- Cushions a child's thigh inside the rigid cuff of a walking exoskeleton.
- Cuff, inside: 48 mm flat at the side of the thigh, 80° round at R47, then 58 mm flat across the front. It is 108 mm high, falling to 90 mm at the front end.
- A strap uses the 9 mm next to the cuff's rear edge, which must stay free.
- Four M4 screw heads with 9 mm washers stand 3.2 mm proud, 25 and 43 mm from the rear edge, 18 mm above and below the middle.
- A hex key must reach through at 34 mm from the rear edge, 27 and 47 mm above the middle on either leg. The same cuff is turned upside down for the other leg, so it has these holes below the middle too.
- Two buckle screws come through the front flat, 5 mm past the curve and 16 mm either side of the middle.
- Push from the thigh: 180 N at the hip drive's peak torque.
- It must come off for cleaning. 80 a year.

Foam 5 mm thick stands higher than the screw heads, which are 3.2 mm proud, so the skin lies 1.8 mm clear of them before the foam gives. It is cut flat and shaped over a former to the cuff's curve. Hook-and-loop holds it, so it peels off for cleaning.

The liner starts 10 mm from the cuff's rear edge and leaves the strap free. On the other three sides it overlaps the cuff by 4 mm, which keeps the metal edge off the leg. It is 116 mm high, falling to 98 mm. Across the front, 62 mm × 107 mm with rounded corners spreads 180 N to about 28 kPa.

The washers get 10 mm holes, and the key and buckle screws 9 mm holes. The key holes are repeated above and below the middle, so the same liner fits either leg. The corners are rounded, R14 at the rear and R24 at the front.

CAD program (build123d, mm):

```python
"""Thigh liner. X runs forward from its own rear edge, 10 mm from the cuff's; Z runs toward the thigh from the cuff's outside face, so the foam starts at z = 3."""

import math
from build123d import *

HIP_HALF = 172
LEFT, RIGHT = 1, -1
CLEAR = {3: 3.4, 4: 4.5, 5: 5.5, 6: 6.6}
THIGH_LOCKS = (160, 180)
CUFF_WASHER = (4.3, 9, 1)
CUFF_SCREWS, LOW_CUFF_SCREWS = [[(x, y) for x in rows for y in (-9, 9)] for rows in ((-18, 18), (-54,))]  # on a thigh under 330 the cuff sits a row lower, and clears the pelvic flap
THIGH_CUFF_X = 133
KEY_HOLE = 7
HEEL_Y, HEEL_R, BALL_Y, BALL_R = 20, 38, -106, 46
PELVIC_T = 8
SHELL_POSTS = [(x, z) for x in (-40, 40) for z in (336, 506)]
WEBBING_T, SHELL_T, CUFF_T, LINER_T, PAD_T, FACING_T, BINDING = 1.5, 2.5, 3, 5, 10, 1.5, 4
STITCH = (1, 0.25)  # width and depth of the groove that a seam draws
CUFF_BACK, CUFF_BAR, CUFF_SLOT = 34, 5, 4  # the strap is sewn round a bar at the cuff's rear edge
THIGH_CUFF, THIGH_CUFF_H, THIGH_STRAP_W = [("run", CUFF_BACK + 14), ("bend", 80, 50), ("run", 58)], (108, 90), 38
SHIN_CUFF, SHIN_CUFF_H, SHIN_STRAP_W = [("run", CUFF_BACK + 14), ("bend", 58, 30), ("run", 38), ("bend", 112, 41), ("run", 24)], (92, 92), 25
BUCKLE_AT = 18
BUCKLE_BASE = 1.5
BUCKLE_SCREWS = [(5, -16), (5, 16)]
LOOP_R = 2
BELT_TAIL = 30
CHEST_TAIL = 24
SIDE_TAIL = 72
SEWN_TAIL = 7
FLAP = [("run", 76), ("bend", 80, 78), ("run", 68)]
FLAP_BACK = 70
FLAP_H = (62, 76)
FLAP_SCREWS, RATCHET_AT, RATCHET_BASE, PELVIC_STRAP_W, PELVIC_TAIL = (24, 70), 24, 6, 20, 66
SEAT_H = 56
SEAT_FLAT = 66
SEAT_SCREW_X = 24
SEAT_WING = [("bend", 75, 76), ("run", 34)]
BELT_W = 50
BELT_PAD_H = 72
BELT_FLAT = 62
BELT_SCREW_X = 22
BELT_CORNER, BELT_DIAGONAL, BELT_TIP_R, BELT_BAR = 74, 44, 40, 22
BELLY_PAD, SIDE_DROP, SIDE_TURN_R, SIDE_BEND_R, SIDE_SLANT, SIDE_SEAM, LOCK_BAR = (92, 78), 30, 18, 12, 14, 20, 6
BACK_PAD, LUMBAR_PAD = (254, 560, 184), (84, 170, 150)  # foot, top, width
SHOULDER_X, SHOULDER_ROOT, SHOULDER_W, SHOULDER_TIP_W, SHOULDER_T, SHOULDER_WEB_W = 56, 350, 66, 42, 8, 25
SHOULDER_RISE, SHOULDER_R, SHOULDER_SPLAY, SHOULDER_LEAN = 59, 55, 32, 12
SHOULDER_CHEST, SHOULDER_FLARE, SHOULDER_TIP = 104, 12, 22
SHOULDER_SCREWS, SHOULDER_DROPS, STRAP_WASHER = (26, 48), (0, 56, 100), (5.3, 15, 1.2)  # the straps' roots have three heights
CHEST_AT, CHEST_W, CHEST_BAR = 14, 20, 15
HEEL_CUP_H = 98
HEEL_CUP_SIDE = 46
HEEL_CUP_T = 5
ANKLE_STRAP_W = 30
ANKLE_STRAP_R = 36
INSTEP = (43, 32, 20)
INSTEP_W = 54


def sin(degrees):
    return math.sin(math.radians(degrees))


def cos(degrees):
    return math.cos(math.radians(degrees))


def pad(x0, x1, y0, y1, radius=0):
    with BuildSketch() as sketch:
        with Locations(((x0 + x1) / 2, (y0 + y1) / 2)):
            RectangleRounded(abs(x1 - x0), abs(y1 - y0), radius) if radius else Rectangle(abs(x1 - x0), abs(y1 - y0))
    return sketch.sketch


def shape(*corners):
    """A polygon through (x, y) or (x, y, corner radius)."""
    area = sum(a[0] * b[1] - b[0] * a[1] for a, b in zip(corners, corners[1:] + corners[:1]))
    with BuildSketch() as sketch:
        Polygon(*[c[:2] for c in corners[:: 1 if area > 0 else -1]], align=None)
        for corner in corners:
            if len(corner) > 2 and corner[2]:
                fillet(sketch.vertices().sort_by_distance(corner[:2])[0], corner[2])
    return sketch.sketch


def symmetric(*corners):
    """A polygon whose other half is mirrored in the X axis."""
    return shape(*corners, *[(c[0], -c[1], *c[2:]) for c in corners[::-1]])


def discs(points, d):
    with BuildSketch() as sketch:
        with Locations(*points):
            Circle(d / 2)
    return sketch.sketch


def boss(sketch, z0, z1, on=Location(), mode=Mode.ADD):
    """Extrudes a sketch between two heights of a frame."""
    return extrude(on * Pos(0, 0, z0) * sketch, z1 - z0, dir=Plane(on).z_dir, mode=mode)


def pocket(sketch, z0, z1, on=Location()):
    return boss(sketch, z0, z1, on, Mode.SUBTRACT)


def frames(path, start=Location()):
    """The frame at the start of each step of a path, and at its end."""
    found = [start]
    for kind, size, *more in path:
        if kind == "run":
            move = Pos(size, 0, 0)
        elif kind == "bend":
            radius = math.copysign(more[0], size)
            move = Pos(0, 0, radius) * Rot(0, -size, 0) * Pos(0, 0, -radius)
        else:
            radius = math.copysign(more[0], size)
            move = Pos(0, radius, 0) * Rot(0, 0, size) * Pos(0, -radius, 0)
        found.append(found[-1] * move)
    return found


def band_steps(path, width, tips=(0, 0), **_):
    """Each step of a band with its width, and the outline of its straight runs."""
    for k, (kind, size, *more) in enumerate(path):
        end = more[0] if kind == "run" and more else width
        corners = (0, width / 2, tips[0] * (k == 0)), (size, end / 2, tips[1] * (k == len(path) - 1))
        yield kind, size, more, width, symmetric(*corners) if kind == "run" else None
        width = end


def band_hole(x, y, d, length=0):
    """A round hole, or with a length a slot across the band."""
    return pad(x - d / 2, x + d / 2, y - length / 2, y + length / 2, d / 4) if length else discs([(x, y)], d)


def band(path, width, thickness, lift=0, tips=(0, 0), holes=(), seams=()):
    """A strap, pad or cuff of even thickness that follows a path, its underside lifted off it. holes: (step, x, y, diameter[, length]); seams across it: (step, x)."""
    places = frames(path)
    with BuildPart() as part:
        for (kind, size, more, wide, outline), on in zip(band_steps(path, width, tips), places):
            section, way = on * Plane.YZ.location * pad(-wide / 2, wide / 2, lift, lift + thickness), math.copysign(1, size)
            if kind == "run":
                boss(outline, lift, lift + thickness, on)
            elif kind == "bend":
                revolve(section, Axis((0, 0, way * more[0]), (0, -way, 0)).located(on), abs(size))
            else:
                revolve(section, Axis((0, way * more[0], 0), (0, 0, way)).located(on), abs(size))
        for step, *hole in holes:
            pocket(band_hole(*hole), lift, lift + thickness, places[step])
        for step, x in seams:
            pocket(pad(x, x + STITCH[0], -width / 2, width / 2), lift, lift + STITCH[1], places[step])
    return part.part


SHOULDER_HOLES = [(s * SHOULDER_X, SHOULDER_ROOT + x) for s in (-1, 1) for x in SHOULDER_SCREWS]
ANCHOR_HOLES = [(x, z - drop) for drop in SHOULDER_DROPS for x, z in SHOULDER_HOLES]


def lengthened(path, first=0, last=0):
    """The same path with longer end runs."""
    path = [list(step) for step in path]
    path[0][1] += first
    path[-1][1] += last
    return [tuple(step) for step in path]


def narrowed(path, width):
    return [*path[:-1], (*path[-1][:2], width)]


def girth(cuff, extra, corners, behind, tail):
    """A strap's path from its buckle on the cuff, round the leg, through the slot at the cuff's rear edge and back onto itself."""
    (far, near), loop = corners, CUFF_T / 2 + 0.1
    used = [("run", cuff[2][1] - BUCKLE_AT), *[(*step[:2], step[2] + BUCKLE_BASE) if step[0] == "bend" else step for step in cuff[3:]]]
    used = lengthened(used, last=BINDING + 1) + [("bend", 180 - sum(s[1] for s in cuff if s[0] == "bend"), extra)]
    x, _, inward = frames(used, frames(cuff)[2] * Pos(BUCKLE_AT, 0, -BUCKLE_BASE))[-1].position
    back = CUFF_BACK - behind
    return used + [("run", x - back - far), ("bend", 90, far), ("run", inward + 0.1 - far - near), ("bend", 90, near), ("run", CUFF_BAR - back - near), ("bend", 180, loop), ("run", tail)]


BANDS = {}
CUFF_HOLES = [(CUFF_BACK + y, x) for x, y in CUFF_SCREWS]
LINER_START = CUFF_BAR + CUFF_SLOT + 1
for name, path, height, strap, loop, keys, buckle_holes in (
    ("thigh", THIGH_CUFF, THIGH_CUFF_H, THIGH_STRAP_W, (28, (56, 48), 83, 21), THIGH_LOCKS, [(2, *p, 3) for p in BUCKLE_SCREWS]),
    ("shin", SHIN_CUFF, SHIN_CUFF_H, SHIN_STRAP_W, (40, (42, 28), 61, 15), (), [(2, BUCKLE_AT - 10, 0, CLEAR[4])]),
):
    key_holes = [(CUFF_BACK, s * (x - THIGH_CUFF_X)) for x in keys for s in (-1, 1)]  # the key reaches the thigh's lock screws through these
    shell_holes = [(0, *p, CLEAR[4]) for p in CUFF_HOLES] + [(0, *p, KEY_HOLE) for p in key_holes] + [(0, CUFF_BAR + CUFF_SLOT / 2, 0, CUFF_SLOT, strap + 2)] + buckle_holes
    liner_holes = [(0, x - LINER_START, y, d) for holes, d in ((CUFF_HOLES, CUFF_WASHER[1] + 1), (key_holes, 9)) for x, y in holes] + [(*hole[:3], 9) for hole in buckle_holes]
    BANDS[f"{name}_cuff"] = dict(path=narrowed(path, height[1]), width=height[0], thickness=CUFF_T, tips=(12, 20), holes=shell_holes)
    BANDS[f"{name}_liner"] = dict(path=narrowed(lengthened(path, -LINER_START, BINDING), height[1] + 2 * BINDING), width=height[0] + 2 * BINDING, thickness=LINER_T, lift=CUFF_T, tips=(14, 24), holes=liner_holes)
    BANDS[f"{name}_strap"] = dict(path=girth(path, *loop), width=strap, thickness=WEBBING_T, lift=-WEBBING_T, seams=[(2, 2), (2, 6)] * (name == "thigh"))
flap_end = frames(FLAP, Pos(-FLAP_BACK, 0, PELVIC_T - HIP_HALF))[-1].position
strap_turn, strap_lead = 90 - FLAP[1][1], FLAP[2][1] - RATCHET_AT + BINDING + 1
strap_gap = -2 * (flap_end.Z + (BINDING + 1) * cos(strap_turn) + 40 * sin(strap_turn))
seat_path = [*SEAT_WING[::-1], ("run", 2 * SEAT_FLAT), *SEAT_WING]
SHOULDER_TUCK = math.degrees(math.atan2(sin(SHOULDER_LEAN), cos(SHOULDER_LEAN) * cos(SHOULDER_FLARE)))  # brings the tip upright
over_shoulder = lambda side: [("run", SHOULDER_RISE), ("bend", 90, SHOULDER_R), ("turn", -side * SHOULDER_SPLAY, SHOULDER_R), ("bend", 90 - SHOULDER_LEAN, SHOULDER_R + 8), ("run", SHOULDER_CHEST)]
shoulder_path = lambda grow, side: [*over_shoulder(side), ("turn", -side * SHOULDER_FLARE, SHOULDER_R), ("run", SHOULDER_T + 2, SHOULDER_W - 8 + grow), ("bend", SHOULDER_TUCK, 30), ("run", SHOULDER_TIP, SHOULDER_TIP_W + grow)]
adjuster = lambda tail: [("bend", -210, LOOP_R), ("run", 6.2), ("bend", 30, 2 * LOOP_R), ("run", tail)]  # round a bar, and back to lie on the strap's outside
webbing_path = lambda side: [*lengthened([step[: 2 if step[0] == "run" else 3] for step in shoulder_path(0, side)], last=-LOCK_BAR), *adjuster(SEWN_TAIL)]
shoulder_root = lambda side: Pos(side * SHOULDER_X, SHOULDER_ROOT, PAD_T + FACING_T) * Rot(0, 0, 90)
shoulder = frames(shoulder_path(0, LEFT), shoulder_root(LEFT))
tip = Plane(shoulder[-1] * Pos(0, 0, WEBBING_T + FACING_T))
belt_yaw = math.degrees(math.asin(-tip.z_dir.X))
belt_corner = frames([("run", BELT_FLAT), ("bend", 90, BELT_CORNER), ("bend", 90 - belt_yaw, BELT_CORNER)])[-1].position
belt_side = [("bend", 90, BELT_CORNER), ("run", (tip.origin - belt_corner).dot(tip.z_dir) / tip.z_dir.Z), ("bend", 90 - belt_yaw, BELT_CORNER), ("run", BELT_DIAGONAL)]
belt_path = [*belt_side[::-1], ("run", 2 * BELT_FLAT), *belt_side]
BELT_FRONT = frames([("run", BELT_FLAT), *belt_side, ("bend", belt_yaw, BELT_TIP_R)])[-1].position
belt_end = [("bend", belt_yaw, BELT_TIP_R), ("run", BELT_FRONT.X - BELT_BAR), *adjuster(BELT_TAIL)]


def side_strap(side):
    """From its loose tail through the ladder lock, down, and back along the belt, where it is sewn on."""
    way_back = [("run", SIDE_DROP), ("turn", -side * (90 - math.degrees(math.acos(-tip.x_dir.Y))), SIDE_TURN_R), ("bend", 90 - belt_yaw + SIDE_SLANT, SIDE_BEND_R)]
    onto_belt = [("bend", -SIDE_SLANT, SIDE_BEND_R), ("run", SIDE_SEAM)]
    start = frames(shoulder_path(0, side), shoulder_root(side))[-1] * Pos(LOCK_BAR, 0)
    gap = abs(frames(way_back + onto_belt, start)[-1].position.X) - BELT_FLAT - BELT_CORNER - WEBBING_T
    return [*adjuster(SIDE_TAIL)[::-1], *way_back, ("run", gap / sin(SIDE_SLANT)), *onto_belt]


web = Plane(shoulder[4] * Pos(CHEST_AT, 0, -WEBBING_T))
chest_bend = math.degrees(math.asin(-web.z_dir.X))
CHEST_END = Plane(web.origin, Vector(1, 0, 0) - web.z_dir * web.z_dir.X, web.z_dir).location
CHEST_SIDE = [("bend", chest_bend, 30), ("run", SHOULDER_W / 2 + SHOULDER_WEB_W / 2)]
chest_corner = CHEST_END * Pos(SHOULDER_WEB_W / 2, 0) * frames(CHEST_SIDE)[-1].inverse()
flank = math.degrees(math.asin((BALL_R - HEEL_R) / (HEEL_Y - BALL_Y)))
arch = lambda half, radius, leg: [("run", leg), ("bend", 90, radius), ("run", 2 * (half - radius)), ("bend", 90, radius), ("run", leg)]
cup_mouth = HEEL_R * cos(flank) + HEEL_CUP_SIDE * sin(flank)
back_holes = lambda foot, key: [(0, z - foot, x, STRAP_WASHER[1] + 0.5) for x, z in ANCHOR_HOLES] + [(0, z - foot, x, key) for x, z in SHELL_POSTS]
anchor_holes = lambda d: [(0, x, 0, d) for x in SHOULDER_SCREWS]
BANDS |= {
    "pelvic_flap": dict(path=narrowed(FLAP, FLAP_H[1]), width=FLAP_H[0], thickness=SHELL_T, tips=(12, 32), holes=[(0, x, 0, CLEAR[4]) for x in FLAP_SCREWS] + [(2, RATCHET_AT - 10, 0, CLEAR[4])]),
    "pelvic_pad": dict(path=narrowed(lengthened(FLAP, BINDING, BINDING), FLAP_H[1] + 2 * BINDING), width=FLAP_H[0] + 2 * BINDING, thickness=PAD_T, lift=SHELL_T, tips=(14, 35), holes=[(0, x + BINDING, 0, 10) for x in FLAP_SCREWS] + [(2, RATCHET_AT - 10, 0, 10)]),
    "pelvic_strap": dict(path=[("run", strap_lead), ("bend", strap_turn, 40), ("run", strap_gap), ("bend", strap_turn, 40), ("run", strap_lead + RATCHET_AT + PELVIC_TAIL)], width=PELVIC_STRAP_W, thickness=2, lift=-RATCHET_BASE - 2, tips=(0, 4)),
    "seat_band": dict(path=seat_path, width=SEAT_H, thickness=SHELL_T, tips=(24, 24), holes=[(2, seat_path[2][1] / 2 + s * SEAT_SCREW_X, 0, CLEAR[4]) for s in (-1, 1)]),
    "seat_pad": dict(path=lengthened(seat_path, BINDING, BINDING), width=SEAT_H + 2 * BINDING, thickness=PAD_T, lift=SHELL_T, tips=(28, 28), holes=[(2, seat_path[2][1] / 2 + s * SEAT_SCREW_X, 0, 10) for s in (-1, 1)]),
    "belly_belt": dict(path=[*belt_end[::-1], *belt_path, *belt_end], width=BELT_W, thickness=WEBBING_T, holes=[(len(belt_end) + 4, BELT_FLAT + s * BELT_SCREW_X, 0, CLEAR[5]) for s in (-1, 1)]),
    "belt_pad": dict(path=belt_path, width=BELT_PAD_H, thickness=PAD_T, lift=WEBBING_T, tips=(24, 24), holes=[(4, BELT_FLAT + s * BELT_SCREW_X, 0, STRAP_WASHER[1] + 2) for s in (-1, 1)]),
    "belly_pad": dict(path=[("run", BELLY_PAD[0])], width=BELLY_PAD[1], thickness=SHOULDER_T, lift=WEBBING_T, tips=(16, 16)),
    "back_pad": dict(path=[("run", BACK_PAD[1] - BACK_PAD[0], BACK_PAD[2] - 8)], width=BACK_PAD[2], thickness=PAD_T, tips=(20, 44), holes=back_holes(BACK_PAD[0], 11)),
    "back_facing": dict(path=[("run", BACK_PAD[1] - BACK_PAD[0] - 2 * BINDING, BACK_PAD[2] - 8 - 2 * BINDING)], width=BACK_PAD[2] - 2 * BINDING, thickness=FACING_T, lift=PAD_T, tips=(16, 40), holes=back_holes(BACK_PAD[0] + BINDING, 6)),
    "lumbar_pad": dict(path=[("run", LUMBAR_PAD[1] - LUMBAR_PAD[0])], width=LUMBAR_PAD[2], thickness=PAD_T, tips=(20, 20)),
    "chest_strap": dict(path=[*adjuster(CHEST_TAIL)[::-1], ("run", chest_corner.position.X - CHEST_BAR), *CHEST_SIDE], width=CHEST_W, thickness=WEBBING_T),
    "heel_cup": dict(path=[("run", HEEL_CUP_SIDE), ("bend", 180 - 2 * flank, HEEL_R), ("run", HEEL_CUP_SIDE)], width=HEEL_CUP_H, thickness=HEEL_CUP_T, lift=-HEEL_CUP_T, tips=(14, 14)),
    "ankle_strap": dict(path=[("run", 26), ("bend", 90 + flank, ANKLE_STRAP_R), ("run", 2 * (cup_mouth + (HEEL_CUP_T - ANKLE_STRAP_R) * cos(flank))), ("bend", 90 + flank, ANKLE_STRAP_R), ("run", 26)], width=ANKLE_STRAP_W, thickness=3, lift=-3, tips=(4, 4)),
    "instep_pad": dict(path=arch(*INSTEP), width=INSTEP_W, thickness=LINER_T, lift=-LINER_T, tips=(12, 12)),
    "instep_strap": dict(path=arch(*INSTEP), width=SHIN_STRAP_W, thickness=WEBBING_T, lift=-LINER_T - WEBBING_T, tips=(3, 3)),
}
for name, side in (("left", LEFT), ("right", RIGHT)):
    BANDS[f"{name}_shoulder_webbing"] = dict(path=webbing_path(side), width=SHOULDER_WEB_W, thickness=WEBBING_T, holes=anchor_holes(CLEAR[5]), seams=[(4, SHOULDER_CHEST - x) for x in (24, 28)])
    BANDS[f"{name}_side_strap"] = dict(path=side_strap(side), width=SHOULDER_WEB_W, thickness=WEBBING_T, tips=(3, 0))
    BANDS[f"{name}_shoulder_pad"] = dict(path=shoulder_path(0, side), width=SHOULDER_W, thickness=SHOULDER_T, lift=WEBBING_T + FACING_T, tips=(10, 8), holes=anchor_holes(STRAP_WASHER[1] + 1))
    BANDS[f"{name}_shoulder_facing"] = dict(path=shoulder_path(-2 * BINDING, side), width=SHOULDER_W - 2 * BINDING, thickness=FACING_T, lift=WEBBING_T, tips=(8, 6), holes=anchor_holes(STRAP_WASHER[1] + 1))

result = band(**BANDS['thigh_liner'])
```
